We need the part that hangs a benchtop centrifuge's motor from its rubber mounts. The datum is its underside, on the motor's axis.

- **Motor, below:** 90 mm across, with a 32 mm pilot 3 mm high and four M5 threads on a 68 mm circle, at 45° and every 90°.
- **Mounts, below:** three, 20 mm across, with M6 threads at 64 mm radius, at 30°, 150° and 270°. Each has 38 N/mm. They set the drive's resonances, so this part must be far stiffer.
- **Accelerometer, below:** 14 x 28 mm, centred at 65 mm radius and 0°. Its two M3 threads lie 10 mm either side of that radius line.
- **Boot, above:** a rubber lip, 44 to 47 mm across, must seal on the top face.

The bowl overhead leaves a 180 mm circle, 10 mm high. The drive weighs 7.5 kg, and imbalance adds about 7 N at the mounts at top speed. The space is dry, in rooms of 2 to 40 °C. We build 1,000 a year.

Motor, mounts and accelerometer all meet one plane, so a flat disc does the job. I laser cut it from 3 mm S235 steel and zinc plate it. That needs no tool at 1,000 a year.

**Stiffness.** Take a strip 40 mm wide and 40 mm long, from the line of the motor's screws out to the farthest mount. It gives 3 × 205,000 × 90 / 40³ = 865 N/mm, over twenty times the mount's 38 N/mm. The rubber therefore sets the resonances. The weight puts 7.5 × 9.81 / 3 = 25 N on each mount.

**Outline.** The mounts reach 74 mm from the axis. A 152 mm disc covers them with 2 mm to spare, and covers the accelerometer too.

**Holes.** The centre hole is 32.5 mm, so the pilot locates the motor within 0.25 mm all round. The plate is as thick as the pilot is high, so the pilot ends flush inside the boot. Between the centre hole and the motor's screw holes the face is unbroken from 16.3 to 31.1 mm radius, and the lip seals there. The screw holes are 5.8, 6.6 and 3.4 mm.

The part in CadQuery (millimetres):

```python
"""Motor plate."""

from math import cos, radians, sin
import cadquery as cq

CLEAR = {2: 2.4, 3: 3.4, 4: 4.5, 5: 5.8, 6: 6.6}  # clearance holes, by thread


def polar(radius, angle):
    return radius * cos(radians(angle)), radius * sin(radians(angle))


def ring(radius, count, start=0):
    return [polar(radius, start + k * 360 / count) for k in range(count)]


MOUNTS = ring(64, 3, 30)
MOTOR_PILOT = 32
MOTOR_SCREWS = ring(34, 4, 45)
PLATE_D, PLATE_T = 152, 3
SENSOR_X = 65
SENSOR_HOLES = [(0, -10), (0, 10)]

plate = (
    cq.Workplane("XY")
    .circle(PLATE_D / 2)
    .circle(MOTOR_PILOT / 2 + 0.25)
    .extrude(PLATE_T)
)
plate = (
    plate.faces(">Z")
    .workplane(origin=(0, 0, PLATE_T))
    .pushPoints(MOTOR_SCREWS)
    .hole(CLEAR[5])
)
plate = (
    plate.faces(">Z")
    .workplane(origin=(0, 0, PLATE_T))
    .pushPoints(MOUNTS)
    .hole(CLEAR[6])
)
plate = (
    plate.faces(">Z")
    .workplane(origin=(SENSOR_X, 0, PLATE_T))
    .pushPoints(SENSOR_HOLES)
    .hole(CLEAR[3])
)

result = plate
```
